Twelve battery cells stand in a crate on an underwater vehicle, six by two, and must not lift when it tips over. Design the piece that presses on them. Datum is the middle of the block, at the height of the cells' shoulders. The block is 672 × 198 mm. Each cell's lid, inset 12 mm from its case all round, rises 65 mm above the shoulder and carries terminals, which must stay reachable. Eight upright steel sleeves, 12 mm in diameter, pass at 165 and 265 mm fore and aft, 110.5 mm to each side. Rubber rings on them press down with 2.5 kN in all. A 1.3 kg isolating plug stands on two M6 feet, 200.5 and 315.5 mm aft, 110.5 mm to port. Sea water and stray acid. One a year.

Terminals close by rule out bare metal, so I take acetal, which insulates and does not rust. Battery acid attacks it, so a spill must be rinsed off. One open frame holds all twelve cells and leaves every lid free.

The window is 650 × 176 mm. It clears the lids by 1 mm and laps about 11 mm over the outer shoulders, so each cell is held along its outer side. Over the two long sides, 2.5 kN spreads to 2,500 / (2 × 672 × 11) = 0.17 MPa, which is gentle on the cases.

The outside is 700 × 244 mm, to take in the sleeves. Their holes are 13 mm, for easy fitting, and leave 5 mm to the edge. The sleeves stand outside the cells and try to twist the long sides, so the plate is 25.4 mm thick.

For one piece a year it is routed from plate, without a mould. The window's corners have the cutter's 5.5 mm radius. Two 6.6 mm holes take the plug's screws.

The part in build123d (millimetres):

```python
"""Hold-down."""

from typing import NamedTuple
from build123d import *

PORT, STARBOARD = -1, 1
SIDES = (PORT, STARBOARD)
X = Vector(1, 0, 0)
Z = Vector(0, 0, 1)
T3 = 3.04
T16 = 15.88
T25 = 25.4
CUTTER_R = 5.5  # corners of routed plastic
SLEEVE_D = 12
CELL_L = 112
CELL_W = 99
CELL_INSET = 12
CELLS = 6
CRATE_W = 2 * CELL_W + 1 + 2 * T3
HOLD_L, HOLD_W = 700, 244
LATCH_X = 215
LATCH_W = 100
LATCH_Y = (CRATE_W + T16) / 2
ISOLATOR_X = 258
ISOLATOR_LEGS = 115
CLEAR = {4: 4.5, 5: 5.5, 6: 6.6, 8: 9, 10: 11, 12: 13.5, 16: 17.5, 20: 21}
LOW = (Align.CENTER, Align.CENTER, Align.MIN)


def corners(length, width, z=0):
    return [Vector(i * length / 2, j * width / 2, z) for i in (-1, 1) for j in (-1, 1)]


def at(origin, z=Z, x=None):
    """The place of a piece whose z axis points along z."""
    return Plane(Vector(origin), x_dir=x, z_dir=z).location


class Bore(NamedTuple):
    """One cut of a round tool: a twist drill, a flat-bottomed cutter, a tap or a reamer."""

    at: Vector
    way: Vector
    d: float
    depth: float
    tool: str = "drill"
    blind: bool = False
    pitch: float = 0
    sink: float = 0

    @property
    def core(self):
        return round(self.d - self.pitch + 1e-6, 1)

    @property
    def drilled(self):
        return self.depth + 3 * self.pitch


def clear_holes(points, way, m, depth):
    return [Bore(p, way, CLEAR[m], depth) for p in points]


def cut_holes(bores):
    """Takes the holes out of the piece that is being built."""
    for b in bores:
        with Locations(at(b.at, b.way)):
            Cylinder(b.d / 2, b.depth, align=LOW, mode=Mode.SUBTRACT)
            if b.blind and b.tool == "tap":
                Cylinder(b.core / 2, b.drilled, align=LOW, mode=Mode.SUBTRACT)
            if b.sink:
                Cone(b.sink / 2, b.d / 2, (b.sink - b.d) / 2, align=LOW, mode=Mode.SUBTRACT)


LATCHES = corners(2 * LATCH_X, 2 * LATCH_Y)
LATCH_LEGS = [p + X * side * LATCH_W / 2 for p in LATCHES for side in SIDES]
ISOLATOR_FEET = [Vector(ISOLATOR_X + side * ISOLATOR_LEGS / 2, -LATCH_Y) for side in SIDES]
HOLD_DOWN_HOLES = [Bore(p + Z * T25, -Z, SLEEVE_D + 1, T25) for p in LATCH_LEGS] + clear_holes([p + Z * T25 for p in ISOLATOR_FEET], -Z, 6, T25)

with BuildPart() as frame:
    with BuildSketch():
        RectangleRounded(HOLD_L, HOLD_W, 8)
        RectangleRounded(CELLS * CELL_L - 2 * CELL_INSET + 2, 2 * (CELL_W - CELL_INSET + 1), CUTTER_R, mode=Mode.SUBTRACT)
    extrude(amount=T25)
    cut_holes(HOLD_DOWN_HOLES)

result = frame.part
```
